- Job: stiffen the corner between a leg and a top beam of a steel stand that carries a slewing rock breaker.
- Datum: the corner where the leg's inner face would meet the beam's underside, at 90°.
- Leg: square tube, 150 mm wide, 8 mm wall. The gusset's middle plane stands 30 mm inside the leg's outer face.
- Beam: channel with a bottom flange 80 mm wide and 8 mm thick. It is 200 mm high and open to the outside of the stand. The gusset's middle plane stands 22 mm outside the face of its web.
- Between them lies a cap plate. It sticks out 15 mm from the leg's face and reaches 12 mm below the beam.
- Load: about 8 kNm at the corner, in both directions, when the arm slews against rock. Hammer vibration comes on top.
- Outdoors, painted with the stand.
- Needed: 320 a year.

The corner has to pass on 8 kNm both ways, so I fill it with a flat triangular plate and weld it to leg and beam. It is laser cut from 10 mm S355, slightly thicker than the 8 mm walls that it joins.

The sides are 250 mm long. If the gusset took the whole moment, it would act as a strut about 177 mm wide, 113 mm from the corner: 8 kNm / 0.113 m = 71 kN, or 40 MPa. The plate bears that easily, but plain fillet welds do not bear it all day. The load goes both ways, so in two fillets of 5 mm throat the stress swings by 2 × 71 kN / (2 × 5 × 215 mm²) = 66 MPa, and a fillet's root is good for only 36 MPa over two million swings. So both welded edges have bevels of 45°, 4 mm deep from each face, and are welded right through; the 2 mm left between the bevels is gouged out from the second side. The full 10 mm then swings by 2 × 71 kN / (10 × 215 mm²), again 66 MPa, but such a weld is good for about 71.

The beam's flange is too weak as well. The upright part of the 71 kN is 50 kN, or 233 N on each mm of weld, and it acts 22 mm from the web: 233 × 22 / (8² / 6) = 480 MPa, where S355 yields at 355. So I ask the beam's designer for two 10 mm ribs above each gusset, 90 and 230 mm from the leg's face, each 184 mm high and 72 mm wide and welded to the web and both flanges. Each rib takes about half of the 50 kN. Fillets of 5 mm throat at its foot would swing by 2 × 25 kN / (2 × 5 × 72 mm²) = 69 MPa, so the foot too must be welded right through to the lower flange.

The leg's wall is too weak too. It takes the level part of the 71 kN, also 50 kN, at 22 mm from one side wall and 112 mm from the other: 233 × 22 × (112 / 134)² / (8² / 6) = 336 MPa. That is just under yield, but the load goes both ways, so the stress swings by about 670 MPa, and a plate is good for only about 80 MPa beside a weld over two million swings. So I ask the leg's designer for two 10 mm plates, 150 mm square, at 90 and 230 mm below the beam. Each takes the place of a 10 mm slice of the leg, and is welded right through to the tube above and below and ground flush where the gusset stands. But the leg also bends as a whole: its section modulus is about 200 cm³, so the stress swings by 2 × 8 kNm / 200 cm³ = 80 MPa, and a square tube welded to a plate between its ends is good for only about 45. So the leg's designer must also make the leg stronger there before the stand is built.

Ribs and plates are stiffer than the walls between them and draw the load to themselves. Before the stand is built, the gusset's welds must be checked for fatigue where they cross them, and so must the ribs' feet, as the 66 and 69 MPa hold only for an even spread. The model below shows only the gusset, with its bevels. The ribs and plates belong to the beam and the leg, and without them and a stronger leg the corner can't bear its load.

The inner corner is cut off by 35 mm. The cut passes the cap plate's edge with about 6 mm to spare. Both outer tips end in 35 mm blunt edges instead of points, so the weld can run round them without burning the plate away. That leaves 215 mm of weld on each side.

CAD program (build123d, mm):

```python
"""Stand gusset."""

import math
from build123d import *

GUSSET = 250
GUSSET_T = 10
GUSSET_SNIPE = 35
GUSSET_BEVEL = 4  # on both faces of each welded edge; the land between is gouged out


def flat(corner):
    return Vector(*tuple(corner)[:2])


def rounded(points, radii, closed=False):
    """Straights through the points, with an arc at each that has a radius."""
    ends, edges = [], []
    for i, (point, radius) in enumerate(zip(points, radii)):
        if not radius:
            ends.append((point, point))
            continue
        back, on = (points[i - 1] - point).normalized(), (points[(i + 1) % len(points)] - point).normalized()
        half = math.acos(back.dot(on)) / 2
        ends.append((point + back * (radius / math.tan(half)), point + on * (radius / math.tan(half))))
        middle = point + (back + on).normalized() * (radius / math.sin(half) - radius)
        edges.append(Edge.make_three_point_arc(ends[-1][0], middle, ends[-1][1]))
    edges += [Edge.make_line(a[1], b[0]) for a, b in zip(ends, ends[1:] + ends[:closed])]
    return Wire.combine(edges)[0]


def outline(corners):
    face = Face(rounded([flat(c) for c in corners], [sum(c[2:]) for c in corners], closed=True))
    return face if face.normal_at().Z > 0 else -face


def make_plate(corners, thickness):
    with BuildPart() as plate:
        extrude(outline(corners), thickness)
    return plate.part


snipe = GUSSET_SNIPE

with BuildPart() as gusset:
    add(make_plate([(snipe, 0), (GUSSET, 0), (GUSSET, -snipe), (snipe, -GUSSET), (0, -GUSSET), (0, -snipe)], GUSSET_T))
    beam_edges = gusset.edges().filter_by(Axis.X).group_by(Axis.Y)[-1]
    leg_edges = gusset.edges().filter_by(Axis.Y).group_by(Axis.X)[0]
    chamfer(beam_edges + leg_edges, GUSSET_BEVEL)

result = gusset.part
```
